A coreless motor in a toy quadcopter turns at up to 37,000 rpm and gives at most 1.7 mN m on a plain 1 mm shaft that stands 5 mm out of its face. Design the small gear on that shaft: it drives an acetal gear of 54 teeth, module 0.4, 20° and profile shift -0.3, six times slower at 12.6 mm centres. That gear's 2 mm face lies between 1.9 and 3.9 mm from the motor's face, and a bearing nose stands 0.5 mm out of the motor. It runs dry and is never taken off; 800,000 a year.

Six to one against 54 teeth means nine. A shift of +0.3 thickens their roots and, with the gear's -0.3, keeps the centres at 12.6 mm.

The tooth force is 1.7 N mm / 1.8 mm = 0.94 N. Over the 2 mm face, with a form factor of about 0.3, that bends the tooth with some 4 MPa, so plastic will do. I mould it in PA6, which runs quietly on acetal, with teeth and bore in one mould half so that they run true.

At 3.6 mm long it overlaps the gear on both sides and stays 0.9 mm off the motor's nose. The shaft is too small for a key. The bore is 0.97 mm with three flats 0.45 mm from the axis, which give as the shaft is pressed in. A cone at the motor's end leads the shaft in.

CAD program (CadQuery, mm):

```python
"""Pinion. z = 0 is the free end of the motor's shaft; z runs toward the motor, whose face lies at z = 5."""

import math
import cadquery as cq

CRUSH = 0.1  # by which the bore's flats are tight on the shaft's diameter
MOTOR_SHAFT = 1
MODULE = 0.4
PINION_TEETH = 9
SHIFT = 0.3
BACKLASH = 0.15
PINION_W = 3.6


def polar(radius, angle):
    return radius * math.cos(math.radians(angle)), radius * math.sin(math.radians(angle))


def turned(*profile):
    """A round solid about z through the points (diameter, z) of its outside."""
    points = [(0, profile[0][1]), *[(d / 2, z) for d, z in profile], (0, profile[-1][1])]
    return cq.Workplane("XZ").polyline(points).close().revolve(360, (0, 0, 0), (0, 1, 0))


def crush_bore(d, play, flats, low, high):
    """A seat for a smooth pin of diameter d, which it grips between flats that give as the pin goes in."""
    plane = cq.Workplane("XY", origin=(0, 0, low))
    prism = plane.polygon(flats, (d - CRUSH) / math.cos(math.pi / flats)).extrude(high - low)
    return plane.circle((d + play) / 2).extrude(high - low).intersect(prism)


def spur_outline(teeth, shift, addendum):
    """Involute teeth of 20 degrees, the first one on +x."""
    alpha, pitch_r = math.radians(20), MODULE * teeth / 2
    base_r, tip_r, root_r = pitch_r * math.cos(alpha), pitch_r + MODULE * (addendum + shift), pitch_r - MODULE * (1.25 - shift)
    involute = lambda angle: math.tan(angle) - angle
    thick = MODULE * (math.pi / 2 + 2 * shift * math.tan(alpha)) - BACKLASH / 2
    half = lambda r: math.degrees(thick / 2 / pitch_r + involute(alpha) - involute(math.acos(min(base_r / r, 1))))
    start = max(base_r, root_r)
    radii = [start, (start + tip_r) / 2, tip_r]
    outline = cq.Workplane("XY").moveTo(*polar(root_r, -half(start)))
    for k in range(teeth):
        middle, following = 360 * k / teeth, 360 * (k + 1) / teeth
        rising = [polar(r, middle - half(r)) for r in radii]
        falling = [polar(r, middle + half(r)) for r in reversed(radii)]
        if root_r < start:
            outline = outline.lineTo(*rising[0])
        outline = outline.threePointArc(*rising[1:]).lineTo(*falling[0]).threePointArc(*falling[1:])
        if root_r < start:
            outline = outline.lineTo(*polar(root_r, middle + half(start)))
        if k < teeth - 1:
            outline = outline.lineTo(*polar(root_r, following - half(start)))
    return outline.close()


def make_pinion():
    return (
        spur_outline(PINION_TEETH, SHIFT, 0.9)
        .extrude(PINION_W)
        .cut(crush_bore(MOTOR_SHAFT, -0.03, 3, 0, PINION_W))
        .cut(turned((MOTOR_SHAFT - 0.2, PINION_W - 0.4), (MOTOR_SHAFT + 0.4, PINION_W)))
    )


result = make_pinion()
```
